- Keeps a robot's swivel stop in its pocket: a slide that is struck from the side and tries to tip up.
- Origin: swivel axis at floor level; the stop lies toward −x. Sizes in mm.
- Base: seat at z = 166, ending at x = −206 with R9 corners and reaching sideways to y = ±102.5 between the cut ends of the rim; M8 threads at x = −193, y = ±25 and ±75. The base's rim has its top at z = 178 and its inner wall at R164. A lip seal 2.5 thick is glued round this wall and across the plate's edge.
- Slide under it: x = −183.8 to −146.2, 60 long, between two bumpers in a pocket that ends at y = ±89.6. Its tooth, 27 long, stands up in front of x = −156, moves up to 20 sideways and must stay free.
- Turret: underside at z = 180 out to R172; a pin sweeps out to R160. Beyond R172 the turret's cover sweeps round, from z = 189 upward.
- Upward load from the slide: about 9 kN in a crash.
- Splash. 400 needed yearly.

The seat and rim leave 12 mm, and a flat plate of that thickness carries the rim across the pocket at one level. I cut it by laser from S235 and paint it.

The inner edge is an arc of R164, which continues the rim's wall for the seal and lies 4 mm from the pin; the seal takes 2.5 mm of that and leaves 1.5 mm. The plate still covers about 20 mm of the slide's width. The outside is 204 mm wide, 0.5 mm short of the seat at each side, with R9 corners.

The slide lifts about 19 mm ahead of the screw line. On an 80 mm strip less one Ø9 hole, 9 kN gives 9,000 × 19 / (71 × 12² / 6) = 100 MPa, well below the 235 MPa yield. Four Ø9 holes take the M8 screws, whose heads lie outside the turret's disc and end at z = 186, 3 mm under its cover.

The model, in build123d:

```python
"""Stop lid. It keeps the slide and its bumpers down, and carries the base's rim across their pocket.

Here z = 0 is the seat, 166 mm above the floor; x and y are the base's.
"""

from build123d import *

CLEARANCE = {3: 3.4, 4: 4.5, 5: 5.5, 6: 6.6, 8: 9, 10: 11}


def grid(us, vs):
    return [(u, v) for u in us for v in vs]


def rect(u0, u1, v0, v1, r=0):
    return [(u0, v0, r), (u1, v0, r), (u1, v1, r), (u0, v1, r)]


RIM_TOP = 178
TRACK_R, TRACK_Z = 164, 166  # the stop pin runs in this track
STOP_LID_BACK = -206
STOP_LID_HALF = 102
STOP_LID_SPOTS = grid((-193,), (-75, -25, 25, 75))


def outline(plane, corners):
    """A polygon; a third number rounds that corner."""
    if sum(a[0] * b[1] - a[1] * b[0] for a, b in zip(corners, [*corners[1:], corners[0]])) < 0:
        corners = corners[::-1]
    with BuildSketch(plane) as sketch:
        Polygon(*[c[:2] for c in corners], align=None)
        for u, v, *radius in corners:
            if any(radius):
                fillet(sketch.vertices().sort_by_distance((u, v, 0))[0], radius[0])
    return sketch.sketch


def stop_lid_blank():
    with BuildSketch() as blank:
        add(outline(Plane.XY, rect(STOP_LID_BACK, 0, -STOP_LID_HALF, STOP_LID_HALF, 9)))
        Circle(TRACK_R, mode=Mode.SUBTRACT)
        with Locations(*STOP_LID_SPOTS):
            Circle(CLEARANCE[8] / 2, mode=Mode.SUBTRACT)
    return blank.sketch


with BuildPart() as lid:
    extrude(stop_lid_blank(), RIM_TOP - TRACK_Z)

result = lid.part
```
